Labs want to add solvent to a running evaporator without losing the vacuum. The body of the inlet valve is yours.

It plugs into an NS 19/26 socket on the condenser, whose axis rises outward at 27° from the level. Zero is the socket's mouth, plus outward. The socket's narrow end, at -28 mm, is 16 mm wide. A PTFE feed tube of 7 mm bore is pushed onto the valve inside the condenser, starting at -82 mm, and leads on down into the flask. Condensate on the valve must drip off before it reaches that tube.

A PTFE key crosses the axis at +32 mm, wide end up: taper 1:10, 13.5 to 10.1 mm over 34 mm, with a 3 mm hole. A 14 mm washer pulls against the narrow end. The supply hose has 8 mm bore and should hang down.

Full vacuum inside; ethanol, hexane, toluene; 121 °C autoclave; 300 a year.

This body joins a ground cone, a key barrel and two hose ends, all in borosilicate worked in the flame, then annealed and ground at cone and barrel. The glass suits the solvents and the autoclave. Under vacuum the outside air seats the cone with 0.1 x π x 9.4² = 28 N.

A stem of 7 mm, with 4 mm bore, carries the solvent inward to -92 mm. The feed tube covers its last 10 mm and is kept on by a 7.7 mm crest. The stem slopes down toward the flask, so condensate would run along it to the tube. A small glass nose under it, at -77 mm, sheds the drops. It reaches 7.6 mm from the axis and so just passes the socket's 8 mm radius.

The barrel is 34 mm long with nearly 3 mm of wall at its narrow end, where the washer pulls, and a bead round the wide end. Beyond it the 8 mm tube bends through 80 degrees, so the hose leaves 53 degrees below the level, over three 9 mm crests.

CAD program (FreeCAD, mm):

```python
"""Stopcock."""

from math import sin, tan
import FreeCAD as App
import Part
from FreeCAD import Vector

NS19 = [(8.1, -26), (9.4, 0)]
KEY_AT = 32
FEED_BARB = [(3.5, -92), (3.85, -88), (3.5, -87)]  # keeps the feed tube on
DRIP_NOSE_AT, DRIP_NOSE = -77, [(2.5, 2.2), (1.5, 7.6, 1.2)]  # short enough to pass its socket
STOPCOCK = (
    [*FEED_BARB, (3.5, -36, 3), *NS19, (9.6, 12, 4), (4.6, 17, 2), (4, 44), (4, 51)],
    [(2, -93), (2, -35.5, 3), (6, -25, 3), (7.6, 11, 3), (2.5, 16, 2), (2.5, 52)],
)
KEY_BARREL = ([(8, -17), (9.3, 13), (9.3, 17, 11.3, 15)], [(5, -18), (6.8, 18)])
SPOUT_R = 12
SPOUT_L = 24
WALL = 1.5


def arcs(points):
    """The profile with each rounded corner worked out as an arc."""
    out = []
    for i, p in enumerate(points):
        if len(p) != 3:
            out.append(p)
            continue
        corner = Vector(p[0], p[1], 0)
        a, b = [(Vector(q[0], q[1], 0) - corner).normalize() for q in (points[i - 1], points[(i + 1) % len(points)])]
        half = a.getAngle(b) / 2
        start, end = corner + a * (p[2] / tan(half)), corner + b * (p[2] / tan(half))
        mid = corner + (a + b).normalize() * (p[2] * (1 / sin(half) - 1))
        out += [(start.x, start.y), (end.x, end.y, mid.x, mid.y)]
    return out


def outline(points):
    """Closed face in the XZ plane; a point (x, z, via x, via z) ends an arc."""
    points = arcs(points)
    edges = []
    for a, b in zip(points, points[1:] + points[:1]):
        start, end = Vector(a[0], 0, a[1]), Vector(b[0], 0, b[1])
        if len(b) == 4:
            edges.append(Part.Arc(start, Vector(b[2], 0, b[3]), end).toShape())
        else:
            edges.append(Part.makeLine(start, end))
    return Part.Face(Part.Wire(edges))


def solid(points):
    """A profile turned about z and filled to the axis."""
    face = outline([(0, points[0][1]), *points, (0, points[-1][1])])
    return face.revolve(Vector(0, 0, 0), Vector(0, 0, 1), 360)


def barb(d):
    """Hose barb with three crests of d + 1: here 9 mm, for hose of 8 mm bore."""
    crests = [p for z in (SPOUT_L - 16, SPOUT_L - 11, SPOUT_L - 6) for p in ((d / 2, z), (d / 2 + 0.5, z + 1))]
    bore = [(d / 2 - WALL, -0.1), (d / 2 - WALL, SPOUT_L + 0.1)]
    return [(d / 2, 0), *crests, (d / 2 - 0.3, SPOUT_L)], bore


def spout(d, angle):
    """A tube that leaves along z, bends toward x and ends in a barb."""
    pivot, axis = Vector(SPOUT_R, 0, 0), Vector(0, 1, 0)
    bend, bore = [
        Part.Face(Part.Wire(Part.makeCircle(r))).revolve(pivot, axis, angle)
        for r in (d / 2, d / 2 - WALL)
    ]
    tip = blown((HERE, barb(d))).rotated(pivot, axis, angle)
    return bend.cut(bore).fuse(tip)


def blown(*tubes):
    """Glass of several (place, profiles) that open into each other."""
    outers = [solid(outer).transformed(place.toMatrix()) for place, (outer, _) in tubes]
    inners = [solid(inner).transformed(place.toMatrix()) for place, (_, inner) in tubes]
    glass = outers[0]
    for outer in outers[1:]:
        glass = glass.fuse(outer)
    for inner in inners:
        glass = glass.cut(inner)
    return glass


HERE = App.Placement()
KEY_PLACE = App.Placement(Vector(0, 0, KEY_AT), App.Rotation(Vector(0, 1, 0), 90))
NOSE = App.Placement(Vector(0, 0, DRIP_NOSE_AT), App.Rotation(Vector(0, 1, 0), -90))
FEED_SPOUT = (App.Placement(Vector(0, 0, STOPCOCK[0][-1][1]), App.Rotation(Vector(0, 0, 1), 180)), 8, 80)

body = blown((HERE, STOPCOCK), (KEY_PLACE, KEY_BARREL))
body = body.fuse(spout(*FEED_SPOUT[1:]).transformed(FEED_SPOUT[0].toMatrix()))
body = body.fuse(solid(DRIP_NOSE).transformed(NOSE.toMatrix()))

result = body.removeSplitter()
Part.show(result)
```
